- Joins a gearmotor to the bearing housing of a camera's tilt shaft, inside a dry tube of 52 mm bore.
- Datum: the housing's end face, z 0, with the motor on the +z side, all on one axis.
- Housing: Ø51.9 face with a Ø21 bore; three M3 threads on a 20 mm radius at 30°, 150° and 270°.
- In that bore a thrust bearing, Ø14 and 5 mm high, bears on the plate with 1.1 kN toward the motor.
- Motor: Ø32 face with a Ø15.94 pilot, 2 mm high; three M3 threads, 6 mm deep, on a 13 mm radius at 90°, 210° and 330°. Its Ø6 shaft is 21 mm long and must enter a socket behind the bearing by at least 9 mm.
- Torque: 4 N m, 6 N m at peak.
- 30 a year.

Thickness is squeezed from both sides. The motor's shaft has 21 mm to cross the plate and the 5 mm bearing and still enter its socket by 9 mm, so the plate may be 7 mm at most. I take 6 mm, which leaves 10 mm in the socket.

A Ø16 recess, 2.2 mm deep, centres the motor's pilot. The 3.8 mm web left under it carries the bearing: 1,100 N round a 16 mm circle shears it with about 6 MPa. A Ø7 hole passes the shaft.

The motor's screws go in from the housing side. Their heads lie partly under the housing's end face, so they are countersunk flush, and they clear the bearing by 2.6 mm. The other three holes are plain. At 6 N m each motor screw sees about 150 N.

Outside, 48 mm clears the tube. I turn the plate from 6061-T6 and leave it bare, since it stays dry.

CAD program (FreeCAD, mm):

```python
"""Motor plate."""

import math
import FreeCAD as App
import Part
from FreeCAD import Vector

CLEAR = {2.5: 2.7, 3: 3.4, 4: 4.5, 5: 5.5, 6: 6.6, 8: 9, 10: 10.5}
SUNK_HEAD = {3: (6.72, 2), 4: (8.96, 2.5), 5: (11.2, 3), 6: (13.44, 4), 8: (17.92, 5)}  # ISO 10642: head, key
CAP_SCREW_ANGLES = (90, 210, 330)
MOTOR_PLATE_R, MOTOR_PLATE_T, MOTOR_PLATE_SCREW_R, MOTOR_PLATE_ANGLES = 24, 6, 20, (30, 150, 270)
GEARMOTOR_SCREW_R = 13
GEARMOTOR_PILOT_R = 8
GEARMOTOR_SHAFT = (6, 21)


def polar(r, angle):
    return Vector(r * math.cos(math.radians(angle)), r * math.sin(math.radians(angle)), 0)


def circle_of(r, angles):
    return [polar(r, angle) for angle in angles]


def turned(section):
    """Revolves a section of (radius, z) corners about z."""
    points = [Vector(r, 0, z) for r, z in section]
    face = Part.Face(Part.makePolygon(points + points[:1]))
    return face.revolve(Vector(0, 0, 0), Vector(0, 0, 1), 360)


def clearance(size, mouths, depth):
    return [Part.makeCylinder(CLEAR[size] / 2, depth, at) for at in mouths]


def sunk(size, mouths, depth):
    head = SUNK_HEAD[size][0]
    return clearance(size, mouths, depth) + [Part.makeCone(head / 2, 0, head / 2, at) for at in mouths]


MOTOR_PLATE_SCREWS = circle_of(MOTOR_PLATE_SCREW_R, MOTOR_PLATE_ANGLES)
GEARMOTOR_SCREWS = circle_of(GEARMOTOR_SCREW_R, CAP_SCREW_ANGLES)
MOTOR_PLATE_WEB = 3.8
MOTOR_PLATE_HOLES = clearance(3, MOTOR_PLATE_SCREWS, MOTOR_PLATE_T) + sunk(3, GEARMOTOR_SCREWS, MOTOR_PLATE_T)

bore, floor = GEARMOTOR_SHAFT[0] / 2 + 0.5, MOTOR_PLATE_WEB
chamfer = 0.3
plate = turned([
    (bore, 0),
    (MOTOR_PLATE_R, 0),
    (MOTOR_PLATE_R, MOTOR_PLATE_T - chamfer),
    (MOTOR_PLATE_R - chamfer, MOTOR_PLATE_T),
    (GEARMOTOR_PILOT_R + chamfer, MOTOR_PLATE_T),
    (GEARMOTOR_PILOT_R, MOTOR_PLATE_T - chamfer),
    (GEARMOTOR_PILOT_R, floor),
    (bore, floor),
])
for hole in MOTOR_PLATE_HOLES:
    plate = plate.cut(hole)

result = plate
Part.show(result)
```
